We need the cover over a quadcopter's electronics. It comes off between flights without tools, and the controller's lights must show through.

Heights are from the plane of the arms' axes. Four 14 mm arm tubes leave the hub at 90 degrees to each other, and the cover rests on them. Inside are two round plates: 156 mm across, from 17 to 15 mm below the plane, and 154 mm across, from 7 to 9 mm above it. A 50 mm square controller reaches 71 mm above.

Two metal hooks stick out midway between arms, opposite each other. Each has a neck 9.6 mm wide, 15 to 13.5 mm below the plane, and ends 86 mm from the centre. A rubber ring, 36 x 2 mm, stretches from each hook to the cover and pulls with about 8 N.

Outdoors, with knocks from handling. Yearly need: 2,000.

Smoke polycarbonate lets the lights through and survives knocks. Moulding pays here because slots, ribs and ring pegs all come out of one two-part tool; a vacuum-formed shell would need its openings trimmed 2,000 times a year.

The shell is a sphere of 80 mm radius on a short skirt, with a 1.4 mm wall. That clears both plates, and the flat crown leaves 79 mm inside above the arms' plane.

Four slots, 14.4 mm wide, have half-round tops that sit on the tubes. They widen downward by 3 degrees, as the skirt does, so the core can shut them off and draw. Two notches clear the hooks.

A 9 mm peg above each hook holds the rubber ring. The pegs are hollow, to keep the wall even and avoid sink marks. Twelve low rings and eight upright ribs stiffen the shell. The sprue stands on a 4 mm pad in the crown.

CAD program (CadQuery, mm):

```python
"""Dome. The origin is the middle of its rim, 19 mm below the plane of the arms' axes, and Z points up.

ARM_Z, LOWER_Z, LOWER_TOP and DOME_Z (the rim) are heights above the ground.
"""

from math import acos, cos, degrees, radians, sin, tan
import cadquery as cq

HUB_SHEET = 1.5  # thickness of the hooks
HUB_PLATE_T = 2  # thickness of the two round plates
ARM_Z = 208
ARM_D = 14
ARM_ANGLES = (0, 90, 180, 270)
LOWER_Z = 191
LOWER_TOP = LOWER_Z + HUB_PLATE_T
MOULD_DRAFT = 1
SHUT_DRAFT = 3
DOME_Z = 189
DOME_R, DOME_CENTRE = 80, 29
DOME_WALL = 1.4
DOME_DRAFT = 3
CROWN_R, CROWN_RIM_W = 38.5, 3
CROWN_TOP, CROWN_SINK = 100.3, 0.9
GATE_PAD_D = 4  # the sprue stands on this pad in the crown
RING_FIRST, RING_PITCH, RING_COUNT, RING_H = 14, 4, 12, 0.6  # latitudes in degrees
RIB_COUNT, RIB_W, RIB_H, RIB_FROM = 8, 4.5, 1.1, 12
PEG_R, PEG_D, PEG_H = 73.8, 9, 3.4
ARM_SLOT_W = ARM_D + 0.4
LOOP_ANGLES = (-45, 135)
HOOK_NECK_W = 9.6


def u_section(radius, height, top, draft):
    """A half round about the given height, whose sides drop by top and lean outward."""
    c, s = cos(radians(draft)), sin(radians(draft))
    wide = radius * c + (top + radius * s) * s / c
    return (
        cq.Workplane("YZ")
        .moveTo(-radius * c, height + radius * s)
        .threePointArc((0, height + radius), (radius * c, height + radius * s))
        .lineTo(wide, height - top)
        .lineTo(-wide, height - top)
        .close()
    )


def on_dome(latitude, rise=0):
    """Radius and height of a point on the dome's sphere, or rise above it."""
    return (DOME_R + rise) * cos(radians(latitude)), DOME_CENTRE + (DOME_R + rise) * sin(radians(latitude))


def skirt_radius(z, rise=0):
    r, top = on_dome(DOME_DRAFT, rise)
    return r + (top - z) * tan(radians(DOME_DRAFT))


def about_z(body, angle):
    return body.rotate((0, 0, 0), (0, 0, 1), angle)


def peg(diameter, rise):
    """An upright post on the dome's flank, with a top that follows the sphere."""
    ball = cq.Workplane("XY", origin=(0, 0, DOME_CENTRE)).sphere(DOME_R + rise)
    return (
        cq.Workplane("XY", origin=(PEG_R, 0, DOME_CENTRE + 8))
        .circle(diameter / 2 + 0.3)
        .extrude(DOME_R / 2, taper=MOULD_DRAFT)
        .intersect(about_z(ball, 90))
    )


def upright_rib():
    """A rib along a meridian, which runs out into the sphere at its lower end."""
    r, z = on_dome(RIB_FROM - 3, -0.2)
    envelope = (
        cq.Workplane("XY", origin=(0, 0, z))
        .rect(2 * r, 2 * r)
        .extrude(CROWN_TOP - 0.4 - z, taper=DOME_DRAFT)
    )
    return (
        cq.Workplane("XY", origin=(0, 0, DOME_CENTRE))
        .moveTo(DOME_R - 0.5, -RIB_W / 2)
        .lineTo(DOME_R + RIB_H, 1 - RIB_W / 2)
        .lineTo(DOME_R + RIB_H, RIB_W / 2 - 1)
        .lineTo(DOME_R - 0.5, RIB_W / 2)
        .close()
        .revolve(degrees(acos(CROWN_R / DOME_R)) + 1, (0, 0), (0, -1))
        .intersect(envelope)
    )


def dome_skin():
    """The dome's outside, as one solid."""
    crown = degrees(acos(CROWN_R / DOME_R))
    outline = (
        cq.Workplane("XZ")
        .moveTo(0, CROWN_TOP)
        .lineTo(0, 0)
        .lineTo(skirt_radius(0), 0)
        .lineTo(*on_dome(DOME_DRAFT))
    )
    last = DOME_DRAFT
    for k in range(RING_COUNT):  # ring ribs, whose lower flanks keep their draft
        ring = RING_FIRST + k * RING_PITCH
        foot = ring - degrees(RING_H / tan(radians(min(ring - 5, 35))) / DOME_R)
        outline = outline.threePointArc(on_dome((last + foot) / 2), on_dome(foot))
        last = ring + 1.5
        outline = (
            outline.lineTo(*on_dome(ring, RING_H))
            .lineTo(*on_dome(ring + 1, RING_H))
            .lineTo(*on_dome(last))
        )
    face = CROWN_TOP - CROWN_SINK
    skin = (
        outline.threePointArc(on_dome((last + crown) / 2), on_dome(crown))
        .lineTo(CROWN_R - 0.8, CROWN_TOP)
        .lineTo(CROWN_R - CROWN_RIM_W + 0.8, CROWN_TOP)
        .lineTo(CROWN_R - CROWN_RIM_W, face)
        .lineTo(GATE_PAD_D / 2 + 0.8, face)
        .lineTo(GATE_PAD_D / 2, CROWN_TOP)
        .close()
        .revolve(360, (0, 0), (0, 1))
    )
    rib, post = upright_rib(), peg(PEG_D, PEG_H)
    for k in range(RIB_COUNT):
        skin = skin.union(about_z(rib, (k + 0.5) * 360 / RIB_COUNT))
    for angle in LOOP_ANGLES:
        skin = skin.union(about_z(post, angle))
    return skin


ceiling = CROWN_TOP - CROWN_SINK - DOME_WALL
top = 90 - degrees(acos((ceiling - DOME_CENTRE) / (DOME_R - DOME_WALL)))
cavity = (
    cq.Workplane("XZ")
    .moveTo(0, ceiling)
    .lineTo(0, 0)
    .lineTo(skirt_radius(0, -DOME_WALL), 0)
    .lineTo(*on_dome(DOME_DRAFT, -DOME_WALL))
    .threePointArc(on_dome(top / 2, -DOME_WALL), on_dome(top, -DOME_WALL))
    .close()
    .revolve(360, (0, 0), (0, 1))
)
dome = dome_skin().cut(cavity)

hollow = peg(PEG_D - 2 * DOME_WALL, PEG_H - DOME_WALL)
for angle in LOOP_ANGLES:
    dome = dome.cut(about_z(hollow, angle))

slot_z = ARM_Z - DOME_Z + (ARM_D - ARM_SLOT_W) / 2  # the slots' tops rest on the arms
slot = u_section(ARM_SLOT_W / 2, slot_z, slot_z + 1, DOME_DRAFT).extrude(DOME_R + 5, both=True)
for angle in ARM_ANGLES[:2]:
    dome = dome.cut(about_z(slot, angle))

# notches over the hooks
notch_w, notch_h = HOOK_NECK_W + 1.2, LOWER_TOP + HUB_SHEET + 0.5 - DOME_Z
notch_top = notch_w / 2 - notch_h * tan(radians(SHUT_DRAFT))
notch = (
    cq.Workplane("YZ")
    .moveTo(-notch_w / 2, 0)
    .lineTo(notch_w / 2, 0)
    .lineTo(notch_top, notch_h)
    .lineTo(-notch_top, notch_h)
    .close()
    .extrude(DOME_R + 5, both=True)
)
dome = dome.cut(about_z(notch, LOOP_ANGLES[0]))

result = dome
```
